Design the bracket that ties a chain of air bellows to the 2 mm cloth on the back of a finger, with the chain's axis 10 mm above the cloth. Between two bellows, whose folds end 7 mm apart, it holds a round neck of 7.8 mm with a waist in its middle, 6.2 mm across and 1 mm wide, between solid shoulders of 7.3 mm; under each end of a bent bellows a lug 2 mm wide and 0.9 mm long reaches 5.3 mm from the axis towards the cloth and must be kept from turning. A plate under the cloth, 1.4 mm thick, has two 2.5 mm holes 7.5 mm apart across the finger, and a lid comes down from above with 11.3 mm between its walls and two inward hooks, 9.9 mm apart, that catch 3.2 mm below the axis; the worst load is 10.9 N along the axis, and 780,000 are needed a year.

The lid comes down from above, so the chain can be laid in from there too, and the collar is an open cradle on a stem and a flat foot. It is injection moulded in HDPE, in a mould that parts across its middle, with 0.6° of draft each way.

The cradle is 11 mm wide round an 8 mm bore. A rib 0.8 mm thick stands in the neck's waist and takes the 10.9 N on about 4.4 mm², or 2.5 N/mm². Ledges 3.2 mm below the axis catch the lid's hooks.

Two 2.8 mm studs pass through the cloth. They are 0.3 mm larger than the plate's holes, and that overlap melts when they are welded ultrasonically.

Notches 2.2 mm wide and 1.1 mm deep hold the bellows' lugs. They bite into the top of the 3 mm stem, its weakest section: 10.9 N x 5.7 mm on a modulus of 12 mm³ gives about 5 N/mm², low for HDPE.

The model, in build123d:

```python
"""Collar. Foot, stem and the open cradle in which the chain's neck lies."""

from build123d import *

CHAIN_HEIGHT = 10  # from the cloth to the bellows' axis
CUFF_D = 8
CLOCK_L, CLOCK_W, CLOCK_R, CLOCK_PLAY = 0.9, 2, 5.3, 0.2  # a lug under each cuff of a bent bellows lies in a notch of its collar, and sets the plane of the bend
CLAMP_D = CUFF_D
COLLAR_L = 7
CRADLE_D = 11
FOOT_W, FOOT_T, STEM_W, STEM_R = 13.2, 2.4, 3, 0.35
HOOK_DROP = 3.2
THRUST_BORE = 6.4
THRUST_W = 0.8
STUD_D = 2.8
STUD_PITCH = 7.5
PLATE_T = 1.4
CLOTH = 2
DRAFT = 1
PIN_DRAFT = 0.6
ON_AXIS = Pos(0, 0, CHAIN_HEIGHT)


def turned(outline, about="x"):
    """A round body about x or z, from (along, radius) points."""
    with BuildPart() as body:
        with BuildSketch(Plane.XY if about == "x" else Plane.ZX):
            Polygon((outline[0][0], 0), *outline, (outline[-1][0], 0), align=None)
        revolve(axis=Axis.X if about == "x" else Axis.Z)
    return body.part


def clock_notches(leans, sides=(-1, 1)):
    """Room in a collar's faces for the lug of a bellows that leans so far from the cloth."""
    with BuildPart() as notch:
        with BuildSketch(Plane.YZ.offset(COLLAR_L / 2 - CLOCK_L - CLOCK_PLAY)):
            Rectangle(CLOCK_W + CLOCK_PLAY, CLOCK_R + 2 * CLOCK_PLAY, align=(Align.CENTER, Align.MAX))
        extrude(amount=COLLAR_L / 2, taper=-DRAFT)
    return [ON_AXIS * Rot(lean, 0, 0) * Rot(0, 0, 90 - 90 * side) * notch.part for lean in leans for side in sides]


STUDS = [(0, side * STUD_PITCH / 2) for side in (-1, 1)]

notches, stud = clock_notches([0]), turned([(0.2 - CLOTH - PLATE_T, STUD_D / 2 - 0.3), (0.5 - CLOTH - PLATE_T, STUD_D / 2), (FOOT_T / 2, STUD_D / 2)], "z")
with BuildPart() as collar:
    with BuildSketch(Plane.YZ) as outline:
        with Locations((0, CHAIN_HEIGHT)):
            Circle(CRADLE_D / 2)
            Rectangle(CRADLE_D, CRADLE_D, align=(Align.CENTER, Align.MIN), mode=Mode.SUBTRACT)
            Rectangle(CRADLE_D, HOOK_DROP, align=(Align.CENTER, Align.MAX))
        Rectangle(STEM_W, CHAIN_HEIGHT, align=(Align.CENTER, Align.MIN))
        Rectangle(FOOT_W, FOOT_T, align=(Align.CENTER, Align.MIN))
        fillet([v for v in outline.vertices() if abs(abs(v.X) - STEM_W / 2) < 0.01], STEM_R)
        with Locations((0, CHAIN_HEIGHT)):
            Circle(CLAMP_D / 2, mode=Mode.SUBTRACT)
        chamfer([v for v in outline.vertices() if v.Y > CHAIN_HEIGHT - 0.01], 0.3)
    extrude(amount=COLLAR_L / 2, both=True, taper=PIN_DRAFT)
    with BuildSketch(Plane.YZ):
        with Locations((0, CHAIN_HEIGHT)):
            Circle((CLAMP_D + CRADLE_D) / 4)
            Circle(THRUST_BORE / 2, mode=Mode.SUBTRACT)
        Rectangle(CRADLE_D, CHAIN_HEIGHT - 0.5, align=(Align.CENTER, Align.MIN), mode=Mode.INTERSECT)
    extrude(amount=THRUST_W / 2, both=True, taper=PIN_DRAFT)
    with Locations(*STUDS):
        add(stud)
    add(notches, mode=Mode.SUBTRACT)

result = collar.part
```
